Two axes in a ratcheting pipe cutter need a plain pin: the handle's hinge and the feed pawl's pivot. I want one part for both, so 200,000 a year.

Either way the outer walls are aluminium, 19.0 mm over their outside faces before 0.07 mm of paint on each, with 5.0 mm holes. The pin goes in from the near side, must stay put at both ends, and must let the parts turn.

- Hinge: the walls are 2.6 mm thick and 13.8 mm apart inside. A steel pawl 6.4 mm wide presses near the middle with 1.7 kN. A handle also turns on the pin.
- Feed pivot: the walls are about 2.5 and 3.5 mm thick. Two pawl ears, each 2.28 mm thick with a 5.05 mm hole, sit just inside them and share 1.9 kN.

Expect damp, grit and little oil.

The hinge is the harder case, since its load sits mid-span. With supports 16.4 mm apart, the bending moment is 1,700 × (16.4 / 4 − 6.4 / 8) = 5.6 N·m. On a 4.88 mm pin that is about 490 MPa, so I use boron steel 23MnB4 hardened to 40 HRC, which is more than twice as strong. The diameter leaves 0.12 mm of play in the 5.0 mm holes.

One end has a 6.6 mm head, 1.5 mm high. The other takes a bought DIN 6799 size 4 ring in a groove 4 mm in diameter and 0.75 mm wide. The groove starts 19.4 mm under the head, which leaves room for paint on both faces and some end play, so nothing is clamped.

The pin is headed in one blow, the groove rolled, then hardened and blackened. It is 21.5 mm long under the head, with a 0.4 mm chamfer to find the holes.

CAD program (FreeCAD, mm):

```python
"""Pin."""

import FreeCAD as App
import Part
from FreeCAD import Vector

BODY_HALF = 9.5
PIN_D, PIN_HEAD_D, PIN_HEAD_H, PIN_LONG = 4.88, 6.6, 1.5, 21.5
RING_D = 4
GROOVE_WIDE = 0.75
GROOVE_Z = -2 * BODY_HALF - 0.4


def groove(d, top, wide):
    base = Vector(0, 0, top - wide)
    return Part.makeCylinder(d, wide, base).cut(Part.makeCylinder(d / 2, wide, base))


head = Part.makeCylinder(PIN_HEAD_D / 2, PIN_HEAD_H)
head = head.makeFillet(
    0.6, [e for e in head.Edges if e.BoundBox.ZMin > PIN_HEAD_H - 0.01]
)
shank = Part.makeCylinder(PIN_D / 2, PIN_LONG, Vector(0, 0, -PIN_LONG))
shank = shank.makeChamfer(
    0.4, [e for e in shank.Edges if e.BoundBox.ZMax < -PIN_LONG + 0.01]
)
pin = head.fuse(shank).cut(groove(RING_D, GROOVE_Z, GROOVE_WIDE))

result = pin
Part.show(result)
```
